This middle housing of a robot joint holds stator, gear rings and a bearing, draws off 22 W of winding heat and carries 72 N·m; 1,500 are needed yearly. Measured in mm forwards from its rear face, angles anticlockwise seen from the front, it takes a 79 rear plate (spigot 69.99, six M2 on a 74 circle from 36°, three 2 mm pins 3.7 deep at radius 37.25, 0°, 126° and 246°; eight M3 screws of the robot's link, on 68 from 13°, come through it and may reach 2.5), a 37 bearing at 4.9–8.9, a 37.03 ring at 8.9–17.4 with four 5 mm dogs from 45° reaching 20, and a stator, bore 40 with a flat at 19.6, at 5.9–16.4, whose winding, 44.8 across inside, reaches 17.9 up to 48 across and, with the leads, 19.2 beyond that. At 26 comes a flange with a 57.99 pilot back to 22.8, eight M3 on 68 from 22.5° and two 3 mm dowels at 102° and 282°; a rotor turns at 1.6–16.4, 64.15 across up to 3.5 and 67 from there, and five leads pass it at 180°, through a guide 8.8 wide that reaches 3. Planet carriers turn at 16.7–20.1, 28 across, and from 20.6 on, 43.5 across.

Heat and alignment point to one piece of aluminium: the stator sits on a sleeve that is joined by a web to the outer wall, so heat crosses no joint between them. 6061 is turned from bar, and the annular room for the rotor is milled.

The sleeve is 39.95 mm outside, which leaves 0.05 mm for the bond, and 37 mm inside for bearing and ring. A lip at its front end stops the ring. Four slots in the lip, 0.01 mm narrower than the dogs, take the ring's torque even when the warm sleeve has let go of its press fit.

The rear bore is 70 mm, so a 4.5 mm wall holds the M2 threads. Beyond them a T-slot cutter opens it to 75 mm and leaves 2 mm, which saves weight. The web is 1.9 mm thick, and 1.5 mm next to the sleeve. Together with a thick rim in front of it, it gives the M3 screws 6.3 mm of thread, with lightening slots between. A 9 mm groove in the rear wall lets the leads past the rotor.

The model, in build123d:

```python
"""Barrel. Z runs forwards along the axis, and the rear face lies at Z = 22: take 22 off a Z to get the brief's measure."""

import math
from build123d import *

BODY_D = 79
PLATE_Z = (18, 22)
BARREL_Z = (22, 48)
SEAM = 0.2
LEAD_IN = 0.3
PRESS = 0.02
BEARING_PRESS = 0.01
BOND = 0.05
PITCH = {2: 0.4, 2.5: 0.45, 3: 0.5, 4: 0.7}
PLATE_PCD = 74
PLATE_SCREW_ANGLE = 36
REAR_MOUNT_PCD, REAR_MOUNT_ANGLE = 68, 13  # 8 x M3 for the robot's link
REAR_SCREW_ROOM = 7  # its screws may go 6.5 deep: spigot, barrel and rotor keep clear of them
SPIGOT_GAP = 4
PLATE_KEY, PLATE_KEY_AT, PLATE_KEY_R, PLATE_KEY_ANGLES = (2, 6), 19.7, 37.25, (0, 126, 246)  # spring pins that take the torque to the rear mounting
LEAD_WAY_W = 9
LEAD_WAY_R = 37.6
LEAD_WAY_ROUND = 1.6
BARREL_BORE, WEB_Z, RELIEF_D, RELIEF_START = 70, (41.7, 43.6), 75, 29.8
INNER_WEB_Z, INNER_WEB_D = (40.7, 42.2), (48, 45)  # where the web steps back to the sleeve, on the motor's side and on the gears'
SLEEVE_START, SLEEVE_LIP_BORE, STACK_SEAT_D = 26.4, 30, 43
FRONT_PCD = 68
FRONT_SCREW_ANGLE = 22.5
DOWEL_ANGLE = 102
DOWEL_D = 3
DOWEL_Z = (44, 58)
KIDNEY_PCD, KIDNEY_W, KIDNEY_ARC = 69, 6.4, 18  # lightening slots between the front screws
CARRIER_BEARING = (30, 37, 4)
STATOR_BORE = 40
STATOR_FLAT = 19.6
SHEET, SHEETS, STACK_START = 0.35, 30, 27.9
STACK_END = STACK_START + SHEET * SHEETS
RING_1_END = 39.4
DOGS = 4
DOG_W = 5
DOG_SLOT_R = 20.3
RING_2_D = 58
RING_2_MOUTH = 0.7


def polar(r, angle):
    return r * math.cos(math.radians(angle)), r * math.sin(math.radians(angle))


def pattern(r, count, first=0):
    return [polar(r, first + 360 * k / count) for k in range(count)]


PLATE_SCREWS = pattern(PLATE_PCD / 2, 6, PLATE_SCREW_ANGLE)
REAR_MOUNTS = pattern(REAR_MOUNT_PCD / 2, 8, REAR_MOUNT_ANGLE)
FRONT_SCREWS = pattern(FRONT_PCD / 2, 8, FRONT_SCREW_ANGLE)
DOWELS = pattern(FRONT_PCD / 2, 2, DOWEL_ANGLE)
PLATE_KEYS = [polar(PLATE_KEY_R, a) for a in PLATE_KEY_ANGLES]
M2_THREAD_DEPTH = 5.5


def chamfered(points):
    """The corners of a closed half section; a third number on a corner is its chamfer."""
    out = []
    for k, (r, z, *c) in enumerate(points):
        for other in (points[k - 1], points[(k + 1) % len(points)]) if c else ():
            share = c[0] / math.dist((r, z), other[:2])
            out.append((r + (other[0] - r) * share, z + (other[1] - z) * share))
        if not c:
            out.append((r, z))
    return out


def half_section(points):
    with BuildSketch(Plane.XZ) as section:
        with BuildLine():
            Polyline(*chamfered(points), close=True)
        make_face()
    return section.sketch


def prism(sketch, start, end, mode=Mode.ADD):
    extrude(sketch.moved(Pos(0, 0, min(start, end))), amount=abs(end - start), dir=(0, 0, 1), mode=mode)


def holes(places, d, start, end, mouth=0, point=0):
    """Holes from start to end, with a chamfer at the mouth and the drill's point beyond the end."""
    way = math.copysign(1, end - start)
    rim = [(d / 2 + mouth, start), (d / 2, start + way * mouth)] if mouth else [(d / 2, start)]
    with BuildPart() as drill:
        revolve(half_section([(0, start), *rim, (d / 2, end), (0, end + way * point)]), Axis.Z)
    with Locations(*places):
        add(drill.part, mode=Mode.SUBTRACT)


def drill_point(d):
    return d / 2 / math.tan(math.radians(70))


def tap_drill(size):
    return size - PITCH[size]


def blind_threads(places, size, start, end):
    """Tapped from start to end, and drilled two pitches deeper."""
    holes(places, size, start, end)
    holes(places, tap_drill(size), start, end + math.copysign(2 * PITCH[size], end - start), point=drill_point(tap_drill(size)))


def key_holes(places, key, start, end):
    """Drilled for spring pins."""
    holes(places, key[0], start, end + math.copysign(0.2, end - start), point=drill_point(key[0]))


def flatted(d, flat):
    """A round with one flat toward -X."""
    with BuildSketch() as shape:
        Circle(d / 2)
        with Locations((-flat, 0)):
            Rectangle(d, d, align=(Align.MAX, Align.CENTER), mode=Mode.SUBTRACT)
    return shape.sketch


def lead_groove():
    """Along the barrel's wall, past the rotor."""
    with BuildSketch() as groove:
        with Locations((-LEAD_WAY_R, 0)):
            RectangleRounded(LEAD_WAY_W, LEAD_WAY_W, LEAD_WAY_ROUND, align=(Align.MIN, Align.CENTER))
    return groove.sketch


def kidneys():
    """A lightening slot between each two front screws; next to a dowel it is a plain hole."""
    with BuildSketch() as slots:
        for angle in range(0, 360, 45):
            if abs(angle % 180 - DOWEL_ANGLE) < KIDNEY_ARC:
                with Locations(polar(KIDNEY_PCD / 2, angle)):
                    Circle(KIDNEY_W / 2)
            else:
                SlotArc(Edge.make_circle(KIDNEY_PCD / 2, Plane.XY.rotated((0, 0, angle - KIDNEY_ARC / 2)), 0, KIDNEY_ARC), KIDNEY_W)
    return slots.sketch


def dog_slots():
    """In the sleeve's lip; the first ring's dogs are tight between their flanks."""
    with BuildSketch() as slots:
        with PolarLocations(DOG_SLOT_R, DOGS, 180 / DOGS):
            RectangleRounded(DOG_SLOT_R - SLEEVE_LIP_BORE / 2 + 2, DOG_W - BEARING_PRESS, LEAD_WAY_ROUND, align=(Align.MAX, Align.CENTER))
    return slots.sketch


def sleeve():
    return flatted(STATOR_BORE - BOND, STATOR_FLAT - BOND / 2)


BARREL_PROFILE = [(BARREL_BORE / 2, BARREL_Z[0], LEAD_IN), (BODY_D / 2, BARREL_Z[0], SEAM), (BODY_D / 2, BARREL_Z[1], SEAM), (RING_2_D / 2, BARREL_Z[1], RING_2_MOUTH),
                  (RING_2_D / 2, WEB_Z[1]), (INNER_WEB_D[1] / 2, WEB_Z[1]), (INNER_WEB_D[1] / 2, INNER_WEB_Z[1]), (SLEEVE_LIP_BORE / 2, INNER_WEB_Z[1]),
                  (SLEEVE_LIP_BORE / 2, STACK_END), (STACK_SEAT_D / 2, STACK_END), (STACK_SEAT_D / 2, INNER_WEB_Z[0]), (INNER_WEB_D[0] / 2, INNER_WEB_Z[0]),
                  (INNER_WEB_D[0] / 2, WEB_Z[0]), (RELIEF_D / 2, WEB_Z[0]), (RELIEF_D / 2, RELIEF_START), (BARREL_BORE / 2, RELIEF_START)]

with BuildPart() as barrel:
    prism(sleeve(), SLEEVE_START, STACK_END)
    chamfer(barrel.faces().sort_by(Axis.Z)[0].edges(), LEAD_IN)
    revolve(half_section(BARREL_PROFILE), Axis.Z)
    holes([(0, 0)], CARRIER_BEARING[1], SLEEVE_START, RING_1_END, mouth=LEAD_IN)
    prism(dog_slots(), RING_1_END, INNER_WEB_Z[1], Mode.SUBTRACT)
    prism(lead_groove(), BARREL_Z[0], RELIEF_START, Mode.SUBTRACT)
    holes(REAR_MOUNTS, SPIGOT_GAP, BARREL_Z[0], PLATE_Z[0] + REAR_SCREW_ROOM)
    blind_threads(PLATE_SCREWS, 2, BARREL_Z[0], BARREL_Z[0] + M2_THREAD_DEPTH)
    key_holes(PLATE_KEYS, PLATE_KEY, BARREL_Z[0], PLATE_KEY_AT + PLATE_KEY[1])
    holes(FRONT_SCREWS, 3, BARREL_Z[1], WEB_Z[0])
    holes(DOWELS, DOWEL_D - PRESS, BARREL_Z[1], DOWEL_Z[0] - 0.6, mouth=LEAD_IN)
    prism(kidneys(), WEB_Z[1], BARREL_Z[1], Mode.SUBTRACT)

result = barrel.part
```
